- Closes the gap between a fixed scroll wall's tip and the orbiting plate in an oil-free vacuum pump.
- It sits in a groove 2 mm wide and 4.2 mm deep, narrowed to 1.83 mm every half turn. The plate runs 0.2 mm above the groove's mouth.
- Groove centreline: quarter-arcs about the corners of a 4.5 mm square, starting at 190°, radii 36, 40.5 and so on to 103.5. The groove runs from 0.25 to 16 quarters.
- Under the seal lies a 2 mm sponge cord, which should be squeezed to 1.4 mm.
- The plate circles at 5 mm radius and 1,425 rpm: 0.75 m/s, dry, for 8,000 hours. A 13.5 mm hole in it circles about the centreline's zero point, and three 3.5 mm holes circle likewise about its points at 4.5, 5.5 and 6.5 quarters.
- The aluminium scroll may warm to an estimated 80 °C, to be tested.
- Two per pump, 2,000 a year.

No oil may reach this rubbing face, so the seal is PTFE, filled with 15% polyimide to slow its wear. Laser cutting from 3 mm sheet gives the spiral directly, and the strip lies in its groove without trying to straighten.

The height follows from the groove: 4.2 mm deep plus the 0.2 mm gap, less 1.4 mm for the squeezed cord, leaves 3 mm. The cord can follow 0.6 mm of wear before it goes slack.

At 1.9 mm wide, the strip has 0.1 mm of play and can rise as it wears. The narrow places pinch it by 0.07 mm, so it stays put during assembly.

It starts a quarter of the way into the first arc, more than 1 mm clear of the circling 13.5 mm hole. The three 3.5 mm holes do cross the seal, twice a turn. The strip bridges them, but they are wider than it is and let a little gas past, and their edges must be deburred so that they don't shave it. The outer end stops 0.1 quarter short, 16 mm along the groove. Over 1,720 mm and 60 K, PTFE outgrows aluminium by about 1,720 × 0.0001 × 60 = 10 mm.

The part in build123d (millimetres):

```python
"""Fixed tip seal."""

from math import ceil, cos, hypot, radians, sin, sqrt
from build123d import *

WRAP_PITCH = 18
QUARTERS = 16
FIRST_RADIUS = 27
WRAP_START = 190
SEAL_WIDTH = 1.9
SEAL_HEIGHT = 3
FIXED_SEAL = (WRAP_PITCH / 2, 0.25)
SEAL_END = QUARTERS - 0.1  # room to grow when hot


def polar(r, angle, centre=(0, 0)):
    return centre[0] + r * cos(radians(angle)), centre[1] + r * sin(radians(angle))


def arc(centre, r, start, end):
    """Steps (x, y, radius) of a quarter turn at most; a positive radius turns left."""
    n = -int(-abs(end - start) // 90)
    return [(*polar(r, start + (end - start) * k / n, centre), r if end > start else -r) for k in range(1, n + 1)]


def spiral_point(quarter, offset=0):
    """So many quarter turns along a base spiral, whose first arc has FIRST_RADIUS, and so far outside it."""
    centre = polar(WRAP_PITCH / 4 / sqrt(2), WRAP_START + 90 * int(quarter) + 135)
    return polar(FIRST_RADIUS + int(quarter) * WRAP_PITCH / 4 + offset, WRAP_START + 90 * quarter, centre)


def spiral(start, end, offset=0):
    way = 1 if end > start else -1
    stops = sorted({start, end, *range(ceil(min(start, end)), ceil(max(start, end)))})[::way]
    return [(*spiral_point(b, offset), way * (FIRST_RADIUS + int(min(a, b)) * WRAP_PITCH / 4 + offset)) for a, b in zip(stops, stops[1:])]


def along(offset, start=0, end=QUARTERS):
    return [spiral_point(start, offset), *spiral(start, end, offset)]


def band(half, offset, start=0, end=QUARTERS):
    """A spiral strip with round ends."""
    first, last = WRAP_START + 90 * start, WRAP_START + 90 * end
    return [*along(offset + half, start, end), *arc(spiral_point(end, offset), half, last, last + 180),
            *spiral(end, start, offset - half), *arc(spiral_point(start, offset), half, first - 180, first)]


def profile(outline, plane=Plane.XY):
    with BuildSketch(plane) as sketch:
        with BuildLine():
            for a, b in zip(outline, [*outline[1:], outline[0]]):
                if len(b) == 3:
                    RadiusArc(a[:2], b[:2], -b[2])
                elif hypot(b[0] - a[0], b[1] - a[1]) > 1e-6:
                    Line(a[:2], b)
        make_face()
    return sketch.sketch


outline = band(SEAL_WIDTH / 2, *FIXED_SEAL, SEAL_END)
z0 = 0
z1 = SEAL_HEIGHT
taper = 0

with BuildPart() as part:
    extrude(profile(outline, Plane.XY.offset(z0)), z1 - z0, dir=(0, 0, 1))
    if taper:
        draft(part.faces().filter_by(Axis.Z, reverse=True), Plane.XY.offset(z0), taper if z1 > z0 else -taper)

result = part.part
```
